- Body shell of a table-top humanoid. A metal frame inside carries arms and head; the shell closes it in and backs the chest screen.
- Datum: x from the midplane, y to the back, z from the table.
- Below: pelvis at z = 381. The frame's 3 mm hip plate lies at z = 384, held by M3 screws at x = ±52, y = -20 and 54. Two 20 mm square posts pass at x = ±98, y = 20, and cables at (0, 46). Under the plate stand the heads of four M5 screws, 9.5 mm across and 2.75 mm high, at x = ±70, y = -30 and 44; two M3 screws end level with its underside at x = ±86, y = 9.
- Shoulders: axis at y = 7, z = 563. Hubs of 71 mm diameter turn in the side walls; the frame's top and both arms are lowered in together from above. The arms' rings start at x = ±130.
- Front: screen frame against y = -52. The screen's 120 x 76 mm board, centred at x = 13.5, z = 470.5, reaches inside; a foam frame presses on the screen's back.
- Deck at z = 595.5; removable back cover from y = 77.
- A fan in the back needs air. Children press on the screen.
- 5 a year.

The frame's top and both arms arrive from above as one unit, so the shell is open at the top and each side has a 73 mm slot that runs up to the edge. That leaves 1 mm round the 71 mm hub, and the shoulder's ring hides the slot.

Sintered PA12 gives the whole body in one piece without a mould, which fits five a year. Walls and floor are 3 mm. With a solid chest bulge above the screen, the front wall would be up to 13 mm thick there. Such a lump cools slowly and can sink or warp the wall, so the bulge is hollowed from inside, to walls of 3 to 4 mm. The floor is clamped between pelvis and hip plate, so the shell carries little.

The front wall has a 150 x 86 mm port for the screen's board. What remains of the wall backs the foam. The screen frame's screws lie far apart, so they pass 4 mm holes that absorb the scatter of sintered lengths.

The back is fully open for access, with four square bosses for the cover's screws. Round the cable way a 2 mm collar stands up through the hip plate and keeps the leads off its edge. Four slots low in each side let in the fan's air.

The model, in CadQuery:

```python
"""Torso."""

import cadquery as cq

WALL = 3
FIT = 0.3  # play a side between printed pieces
SEAM = 0.8  # width and depth of a seam
M3_CLEAR = 3.4
M3_HEAD_ROOM = 6.4
M3_WIDE = 4  # clearance hole where the screws between two sintered pieces lie far apart
INSERT_D = 4
INSERT_HOLE_L = 8
BOSS_D = 9
M5_HEAD_ROOM = 12
PEG_D = 3.6
GUARD_T = 2
LEG_X, LEG_Y = 98, 20
POST_W = 20
TORSO_Z = 381
TORSO_W, TORSO_FRONT, TORSO_BACK, TORSO_TOP, TORSO_R = 128, -52, 80, 595, 4
AXIS_Y = 7
SHOULDER_Z = 563
SHOULDER_SLOT = 73  # behind the ring
BULGE_ROOT, BULGE_FACE, BULGE_DEEP = (124, 546, 30), (118, 563, 42), 12  # half width, bottom, corner radius
BULGE_CREASE = (TORSO_FRONT - 10, 560)
BULGE_ROOM = (3.2, 2)  # the room inside the bulge has its shape, moved back and inset by these: walls of 3 to 4 are left
SIDE_SEAM_Z, SIDE_LEDGE = 489, (1.5, 14)  # the wall swells to a ledge under the seam: depth and height
SIDE_VENT, SIDE_VENT_SLOTS = (10, 403, 108, 10), (4, 25, 20, 3.5)  # y, z, length, height; count, pitch, length, height
SIDE_HOLES, SIDE_HOLE_D = [(-17, 428), (16, 429), (42, 424), (20, 438)], 4
WINDOW = (-89, 116, 402, 539)  # chest screen: right, left, bottom, top
CHEST_PORT = (150, 86)
FRAME_FIX = [(-108, 396), (-108, 470), (108, 394), (121.8, 530)]  # all in sight from the open back
FRAME_PEGS = [(x, 391) for x in (-70, 70)]
COVER_FIX = [(i * (TORSO_W - 8), z) for i in (-1, 1) for z in (412, 578)]
HIP_Z = TORSO_Z + WALL
HIP_T = 3
HIP_PORT = (0, 46, 36, 18)  # cable way: x, y, width, depth
HIP_FIX = [(x, y) for x in (-52, 52) for y in (-20, 54)]
PILLARS = [(i * 70, AXIS_Y + j * 37) for i in (-1, 1) for j in (-1, 1)]
TRAY_W = 80
TRAY_Y = 4
TRAY_FIX = [(side * (TRAY_W + 6), TRAY_Y + 5) for side in (-1, 1)]


def plane_x(x):
    """Across x: the sketch's axes are y and z."""
    return cq.Workplane("YZ", origin=(x, 0, 0))


def plane_y(y):
    """Across y: the sketch's axes are x and z."""
    return cq.Workplane("XZ", origin=(0, y, 0))


def plane_z(z):
    return cq.Workplane("XY", origin=(0, 0, z))


def block(xs, ys, zs):
    centre = tuple(sum(ends) / 2 for ends in (xs, ys, zs))
    return cq.Workplane(origin=centre).box(*(abs(b - a) for a, b in (xs, ys, zs)))


def bulge(back=0, wall=0):
    """The chest bulge, whose face slopes out from the deck's seam, or the room inside it."""
    top = TORSO_TOP + 60
    sections = []
    for depth, (w, z, r) in ((0, BULGE_ROOT), (BULGE_DEEP, BULGE_FACE)):
        section = cq.Sketch().rect(2 * (w - wall), top - z - 2 * wall).vertices().fillet(r - wall)
        sections.append(section.moved(cq.Location((0, (z + top) / 2, depth))))
    y, z = BULGE_CREASE
    wedge = [
        (TORSO_FRONT + back, TORSO_TOP),
        (TORSO_FRONT - 0.6 + back, TORSO_TOP),
        (2 * y - TORSO_FRONT + back, 2 * z - TORSO_TOP),
        (TORSO_FRONT + back, 2 * z - TORSO_TOP),
    ]
    return (
        plane_y(TORSO_FRONT + back)
        .placeSketch(*sections)
        .loft()
        .intersect(plane_x(-TORSO_W).polyline(wedge).close().extrude(2 * TORSO_W))
    )


inner, split = TORSO_W - WALL, TORSO_BACK - WALL
torso = (
    block((-TORSO_W, TORSO_W), (TORSO_FRONT, split), (TORSO_Z, TORSO_TOP))
    .edges("|Z").edges("<Y").fillet(TORSO_R)
    .cut(block((-inner, inner), (TORSO_FRONT + WALL, split), (HIP_Z, TORSO_TOP)))
    .union(bulge())
    .cut(bulge(*BULGE_ROOM))
)

# the shoulder spindles drop into these slots
torso = torso.cut(
    plane_x(-TORSO_W)
    .center(AXIS_Y, TORSO_TOP)
    .slot2D(2 * (TORSO_TOP - SHOULDER_Z) + SHOULDER_SLOT, SHOULDER_SLOT, 90)
    .extrude(2 * TORSO_W)
)

front = TORSO_FRONT + WALL
torso = (
    torso
    .cut(
        plane_y(front)
        .center((WINDOW[0] + WINDOW[1]) / 2, (WINDOW[2] + WINDOW[3]) / 2)
        .rect(*CHEST_PORT)
        .extrude(WALL)
    )
    .cut(plane_y(front).pushPoints(FRAME_FIX).circle(M3_WIDE / 2).extrude(WALL))
    .cut(plane_y(front).pushPoints(FRAME_PEGS).circle(PEG_D / 2 + FIT).extrude(WALL))
    .union(plane_y(split).pushPoints(COVER_FIX).rect(BOSS_D + 1, BOSS_D + 1).extrude(INSERT_HOLE_L + 2))
    .cut(plane_y(split).pushPoints(COVER_FIX).circle(INSERT_D / 2).extrude(INSERT_HOLE_L))
)

y, z, length, height = SIDE_VENT
for side in (-1, 1):
    ledge = [
        (side * TORSO_W, SIDE_SEAM_Z),
        (side * (TORSO_W + SIDE_LEDGE[0]), SIDE_SEAM_Z),
        (side * TORSO_W, SIDE_SEAM_Z - SIDE_LEDGE[1]),
    ]
    torso = (
        torso
        .cut(block((side * (TORSO_W - SEAM), side * TORSO_W), (TORSO_FRONT, split), (SIDE_SEAM_Z, SIDE_SEAM_Z + SEAM)))
        .union(plane_y(split).polyline(ledge).close().extrude(split - TORSO_FRONT - TORSO_R))
        .cut(block((side * (TORSO_W - 1.5), side * TORSO_W), (y - length / 2, y + length / 2), (z - height / 2, z + height / 2)))
    )

# the fan draws its air through these
torso = torso.cut(
    plane_x(-TORSO_W)
    .center(y, z + 2)
    .rarray(SIDE_VENT_SLOTS[1], 1, SIDE_VENT_SLOTS[0], 1)
    .slot2D(*SIDE_VENT_SLOTS[2:])
    .extrude(2 * TORSO_W)
)
torso = torso.cut(plane_x(inner).pushPoints(SIDE_HOLES).circle(SIDE_HOLE_D / 2).extrude(WALL))

post_hole = POST_W + 2 * FIT
torso = (
    torso
    .cut(plane_z(TORSO_Z).pushPoints([(-LEG_X, LEG_Y), (LEG_X, LEG_Y)]).rect(post_hole, post_hole).extrude(WALL))
    .cut(plane_z(TORSO_Z).pushPoints(PILLARS).circle(M5_HEAD_ROOM / 2).extrude(WALL))
    .cut(plane_z(TORSO_Z).pushPoints(HIP_FIX).circle(M3_CLEAR / 2).extrude(WALL))
    .cut(plane_z(TORSO_Z).pushPoints(TRAY_FIX).circle(M3_HEAD_ROOM / 2).extrude(WALL))  # for the screws' tips
)

x, y, width, depth = HIP_PORT
torso = (
    torso
    .union(plane_z(HIP_Z).center(x, y).slot2D(width + 2 * GUARD_T, depth + 2 * GUARD_T).extrude(HIP_T + 1))
    .cut(plane_z(TORSO_Z).center(x, y).slot2D(width, depth).extrude(WALL + HIP_T + 1))
)

result = torso
```
